- Turns a walking toy's front leg round a circle of 7.3 mm radius. One on each side, 100,000 a year.
- Datum: crank axis and the body's side face, heights outwards.
- Fixed axle, 4.5 mm, with a split, barbed tip that catches at 6.4 mm and spreads to 5.4 mm. Around the axle the body has a well, 7.1 mm wide and 5 mm deep.
- Driven by a 12-tooth idler, module 1.1, 20 degrees, at 13.3 mm centres, teeth at 1.25 to 4.95 mm; ratio 1 to 1.
- A gear of 14.35 mm radius turns at 23.9 mm centres, outer face at 7 mm.
- The leg's pin has a 4.4 mm peg, 5 mm long to its barbs, which are 4.95 mm wide and 1.7 mm long. Its collar rests at 14.7 mm.
- The leg's middle is at 18.65 mm and carries up to 17 N.
- Fingers must be kept out of the teeth. It comes off by hand.

The leg loads its pin with up to 17 N well outside the gear, so tilt on the axle decides the design. A hub of 6.6 mm reaches down the body's well and makes the bearing 11.35 mm long. With 0.25 mm of play in the 4.75 mm bore, the gear tilts 1.3 degrees. A hub that stopped 0.3 mm from the body's face would leave 6.2 mm and 2.3 degrees.

It is moulded in acetal, which runs dry on the axle and the idler. It has 12 teeth, 3.7 mm wide, under a flange of 1.9 mm that covers them from outside. A 6 mm recess in the flange takes the axle's barbs.

The crank boss is 7.6 mm across and overhangs the flange. Its underside is cut away by 2.1 mm. This gives the pin's barbs room behind the 5 mm socket, and lets the overhang pass 2.7 mm outside the neighbouring gear. A gusset 1.1 mm thick spreads to both sides of the boss and ties it to the flange.

The model, in FreeCAD:

```python
"""Crank gear.

z = 0 is the inner face of the teeth, 2 mm outside the body's side face, and z runs outwards.
Names that end in _X count from the toy's middle, 16 mm inside that side face.
"""

import FreeCAD as App
import Part
from FreeCAD import Vector
from math import acos, cos, degrees, pi, radians, sin, tan


def way(angle, length=1.0):
    """A step of that length at that angle in a sketch."""
    return Vector(cos(radians(angle)), sin(radians(angle)), 0) * length


SLIGHT = 0.6  # draft of bosses, wells and pockets
RUN = 0.25  # play of a plastic pivot, on the diameter
END = 0.15  # end play behind a collar or barb
LEAD = 0.3  # lead-in chamfers
PIN_D = 4.5
PEG_D = 4.4
SOCKET_L = 5
BARB_ROOM_D, BARB_ROOM_L = 5.5, 2.1
BORE_D = PIN_D + RUN
MODULE = 1.1
TOOTH_PLAY = 0.12
TOOTH_EASE = 0.6
SMALL_Z = 12
GEAR_X = 18
TEETH_W = 3.7
SMALL_R = MODULE * (SMALL_Z + 2) / 2 + 0.05
CRANK_FLANGE_T, THROW, CRANK_BOSS_D, CRANK_RECESS_D = 1.9, 7.3, 7.6, 6
CRANK_HUB_D = 6.6
CRANK_WELL_X = 11
CRANK_BORE_X = 22.5
OVERHANG_FROM = 8.5
GUSSET_T, GUSSET_FOOT, GUSSET_TOP, GUSSET_HIGH, GUSSET_AT = 1.1, 11.2, 4.8, 2.9, 4.6
BOSS_END_X = 30.7


def post(at, d, foot, tip, draft=SLIGHT):
    """A round boss or core of diameter d at its tip, which widens towards its foot."""
    height = abs(tip - foot)
    r = d / 2 + height * tan(radians(draft))
    base, axis = Vector(at[0], at[1], foot), Vector(0, 0, 1 if tip > foot else -1)
    if draft:
        return Part.makeCone(r, d / 2, height, base, axis)
    return Part.makeCylinder(r, height, base, axis)


def bore(at, d, mouth, floor, lead=LEAD, draft=0):
    """A hole of diameter d at its floor, with a lead-in at its mouth."""
    return post(at, d, mouth, floor, draft).fuse(post(at, d, mouth, mouth + (lead if floor > mouth else -lead), 45))


def socket(at, mouth, toward):
    """The hole for a snap pin's peg, up to the ledge that its barbs catch."""
    return bore(at, PEG_D, mouth, mouth + toward * SOCKET_L, draft=SLIGHT)


def gear_face(module, teeth, play, addendum=1.0, dedendum=1.25):
    """Involute teeth of 20 degrees, the first along +x, each thinned by play."""
    pressure, pitch = radians(20), module * teeth / 2
    base, tip, root = pitch * cos(pressure), pitch + module * addendum, pitch - module * dedendum

    def involute(a):
        return tan(a) - a

    def half(r):
        return degrees((pi / 2 - play / module) / teeth + involute(pressure) - involute(acos(min(base / r, 1))))

    middle_r, step, edges = (base + tip) / 2, 360 / teeth, []
    for middle in (k * step for k in range(teeth)):
        low = [way(middle - half(r), r) for r in (base, middle_r, tip)]
        high = [way(middle + half(r), r) for r in (tip, middle_r, base)]
        foot_low = way(middle - half(base), root)
        foot_high = way(middle + half(base), root)
        foot_next = way(middle + step - half(base), root)
        edges += [
            Part.LineSegment(foot_low, low[0]).toShape(),
            Part.Arc(*low).toShape(),
            Part.LineSegment(low[2], high[0]).toShape(),
            Part.Arc(*high).toShape(),
            Part.LineSegment(high[2], foot_high).toShape(),
            Part.LineSegment(foot_high, foot_next).toShape(),
        ]
    return Part.Face(Part.Wire(edges))


def outer_teeth(teeth, z=0.0):
    """Teeth of an outer gear from z upwards, their tips chamfered at z."""
    tip = MODULE * (teeth + 2) / 2
    ease = post((0, 0), 2 * (tip - TOOTH_EASE), z + TEETH_W, z, 40)
    profile = gear_face(MODULE, teeth, TOOTH_PLAY).translated(Vector(0, 0, z))
    return profile.extrude(Vector(0, 0, TEETH_W)).common(ease)


def crank_relief(reach=CRANK_BOSS_D):
    """Room for the peg's barbs under the crank boss, open towards the overhang."""
    face = TEETH_W + CRANK_FLANGE_T

    def box(start, width):
        return Part.makeBox(THROW + reach - start, width, BARB_ROOM_L, Vector(start, -width / 2, face))

    room = post((THROW, 0), BARB_ROOM_D, face, face + BARB_ROOM_L, 0)
    room = room.fuse(box(THROW, BARB_ROOM_D)).fuse(box(OVERHANG_FROM, CRANK_BOSS_D + 1))
    return room.removeSplitter()


face, end = TEETH_W + CRANK_FLANGE_T, BOSS_END_X - GEAR_X
hub = CRANK_WELL_X + END - GEAR_X

gear = outer_teeth(SMALL_Z)
gear = gear.fuse(post((0, 0), 2 * SMALL_R, TEETH_W, face, 0))
gear = gear.fuse(post((0, 0), CRANK_HUB_D, 0, hub))  # reaches into the shell's well
gear = gear.fuse(post((THROW, 0), CRANK_BOSS_D, face, end))

gusset_x = GUSSET_AT - GUSSET_T / 2
gusset = Part.Face(Part.makePolygon([
    Vector(gusset_x, -GUSSET_FOOT / 2, face),
    Vector(gusset_x, GUSSET_FOOT / 2, face),
    Vector(gusset_x, GUSSET_TOP / 2, face + GUSSET_HIGH),
    Vector(gusset_x, -GUSSET_TOP / 2, face + GUSSET_HIGH),
    Vector(gusset_x, -GUSSET_FOOT / 2, face),
])).extrude(Vector(GUSSET_T, 0, 0))
gear = gear.fuse(gusset).removeSplitter()

gear = gear.cut(socket((THROW, 0), end, -1))
gear = gear.cut(crank_relief())
gear = gear.cut(bore((0, 0), BORE_D, hub, face))
gear = gear.cut(post((0, 0), CRANK_RECESS_D, face, CRANK_BORE_X - GEAR_X, 0))

result = gear.removeSplitter()
Part.show(result)
```
